- Job: closes a low cabinet from above and carries whatever stands on it.
- x is measured from the left side's inner face, y from the front edge.
- It rests on three 18 mm uprights centred on x = −9, 779 and 1,177. Their ends have cams for bolts at y = 69 and 311, and bores for 8 mm dowels at y = 101 and 279.
- It ends flush with the sides' outer faces, x = −18 and 1,186, and with their rear edges, y = 400.
- The back panel, 3 mm thick with its front face at y = 380, rises 6 mm into it between x = −6 and 1,174.
- Two anti-tip straps pull on its rear edge at x = 100 and 1,068, about 135 N each.
- Load 500 N, at worst all over the 770 mm bay; sag when new 5 mm at most.
- Front and both ends are in view; it is wiped with a damp cloth.
- Yearly number: 3,000.

Sag decides the thickness. With 500 N over the 770 mm bay and E = 2,700 N/mm², an 18 mm MDF board would sink 5.7 mm. At 23 mm it sinks 2.7, plus 0.3 from its own weight.

The panel is white melamine-faced MDF, sawn and then routed from its underside, so that no hole shows above. The bolt holes (5 mm) and dowel holes (8 mm) are 12 deep and leave 11 mm of board.

The groove for the back is 3.5 wide and 7 deep. It stops 9 mm short of each finished end, since those ends are seen. The cutter leaves its ends round.

Front and ends are cut 1 mm short for bands, so the bare panel measures 1,202 x 399. Two pilot holes, 2.5 x 24 deep, enter the middle of the rear edge for the straps' screws.

CAD program (OpenSCAD, mm):

```openscad
// Top.

$fn = 96;

WIDE_BAY = 770;
NARROW_BAY = 380;
BAY_D = 380;
BOARD = 18;
TOP_T = 23;
BAND_T = 1;
DEPTH = 400;
GROOVE_W = 3.5;
GROOVE_D = 7;
SPAN = WIDE_BAY + BOARD + NARROW_BAY;
DIVIDER_X = WIDE_BAY + BOARD / 2;
GROOVE_Y = BAY_D + GROOVE_W / 2;
TOP_GROOVE = SPAN + BOARD; // stops short of the top's ends
SYSTEM = 32; // pitch of the holes
ROW = 37; // the row from the edge
CAM_Y = [ROW + SYSTEM, BAY_D - ROW - SYSTEM];
DOWEL_D = 8;
DOWEL_IN = 11;
DOWEL_Y = [CAM_Y[0] + SYSTEM, CAM_Y[1] - SYSTEM];
BOLT_IN = 11;
STRAP_SCREW_L = 25;
STRAP_X = [100, SPAN - 100];

// [diameter, depth]
BOLT_HOLE = [5, BOLT_IN + 1];
DOWEL_HOLE = [DOWEL_D, DOWEL_IN + 1];
STRAP_PILOT = [2.5, STRAP_SCREW_L - 1];

eps = 0.01;

module hole(size) {
    translate([0, 0, -eps])
        cylinder(d = size[0], h = size[1] + eps);
}

// Holes in a face that take the bolts and dowels of the panels that butt on it.
module joint_holes(xs) {
    for (x = xs) {
        for (y = CAM_Y) translate([x, y, 0]) hole(BOLT_HOLE);
        for (y = DOWEL_Y) translate([x, y, 0]) hole(DOWEL_HOLE);
    }
}

module slot(length, width) {
    hull()
        for (side = [-1, 1])
            translate([side * (length - width) / 2, 0]) circle(d = width);
}

module top() {
    difference() {
        translate([BAND_T - BOARD, BAND_T, 0])
            cube([SPAN + 2 * (BOARD - BAND_T), DEPTH - BAND_T, TOP_T]);

        joint_holes([-BOARD / 2, DIVIDER_X, SPAN + BOARD / 2]);

        for (x = STRAP_X)
            translate([x, DEPTH, TOP_T / 2])
                rotate([90, 0, 0])
                    hole(STRAP_PILOT);

        translate([SPAN / 2, GROOVE_Y, -eps])
            linear_extrude(GROOVE_D + eps)
                slot(TOP_GROOVE, GROOVE_W);
    }
}

top();
```
